Please design the slider that keeps a toy's folding arm open or shut. A spring pushes it against a rounded corner on the arm's hinge. Datum: the hinge pin's axis; distances run inboard from it, heights up or down.

- Corner: radius 0.65, hard ABS. Arm open, it touches at 2.0 inboard, 1.73 below the pin. Through the fold it pushes the slider back 0.85 and ends touching 1.35 above.
- Guide: ABS, 2.85 wide and 4.7 high, from 4.15 to 7.0 inboard, its centre 0.45 below the pin.
- Spring: 1.9 across, at the guide's mid-height, 0.43 to one side of its middle. It stands on a wall at 8.55 and is 5.6 long with the arm open, when it gives 5.6 N. Peak force is 9.3 N.

The slider must not jam, and must stop before the spring is crushed solid at 4.0 long. No grease. 400,000 a year.

The danger is tilting: the corner pushes up to 1.8 mm off the spring's line, and the guide is only 2.85 long. So I make the slider as tall as the guide allows, 4.55, and 5.5 long, which keeps it in the guide's full length throughout.

The spring lies in a groove 2.0 high that is open at one side and at the back. That leaves two arms of about 1.3, and a web of 0.7 ties them along their length so that the off-centre push cannot spread them. The solid front is 0.95 thick. With a web of 0.8 the groove would be only 1.85 deep, so the 1.9 spring would stand 0.05 out of its open side, and the coils would rub on the guide before the arms do. At 0.7 the groove is 1.95 deep and takes the spring in, provided that the spring stands 0.1 nearer to the web, 0.33 from the guide's middle instead of 0.43. I ask the guide's designer to give it that place on its wall.

The arms end 1.05 short of the spring's wall with the arm open. The fold needs 0.85, so they touch only if the slider is pushed too far, with the spring still 4.55 long.

Acetal slides dry on ABS. Moulded on its side, it has no parting line across a sliding face. Chamfers ease its ends.

The model, in OpenSCAD:

```openscad
// Detent tappet. Its face lies at x = 0. The spring lies in a groove between two arms, and a web ties them, so that the corner's off-centre push can't cock it

$fn = 96;

SLIP = 0.1;
SPRING_D = 1.9;
SPRING_FITTED = 5.6;
TAPPET_W = 2.65;
TAPPET_H = 4.55;
TAPPET_CROWN = 0.95;
TAPPET_WEB = 0.7;  // thin enough for the groove to take in the whole spring
TAPPET_TRAVEL = 1.05;

eps = 0.01;
end = TAPPET_TRAVEL - TAPPET_CROWN - SPRING_FITTED;
high = TAPPET_H / 2;
face_chamfer = 0.15;
end_chamfer = 0.25;

module side() {
    polygon([
        [end + end_chamfer, -high],
        [-face_chamfer, -high],
        [0, -high + face_chamfer],
        [0, high - face_chamfer],
        [-face_chamfer, high],
        [end + end_chamfer, high],
        [end, high - end_chamfer],
        [end, -high + end_chamfer]
    ]);
}

module rounded_rectangle(size, r) {
    offset(r = r)
        square([size[0] - 2 * r, size[1] - 2 * r], center = true);
}

difference() {
    rotate([90, 0, 0])
        linear_extrude(height = TAPPET_W, center = true)
            side();

    // the spring's groove, open at the end and at -y
    translate([end - eps, -TAPPET_W / 2, 0])
        rotate([90, 0, 90])
            linear_extrude(height = -TAPPET_CROWN - end + eps)
                rounded_rectangle([2 * (TAPPET_W - TAPPET_WEB), SPRING_D + SLIP], TAPPET_WEB / 2);
}
```
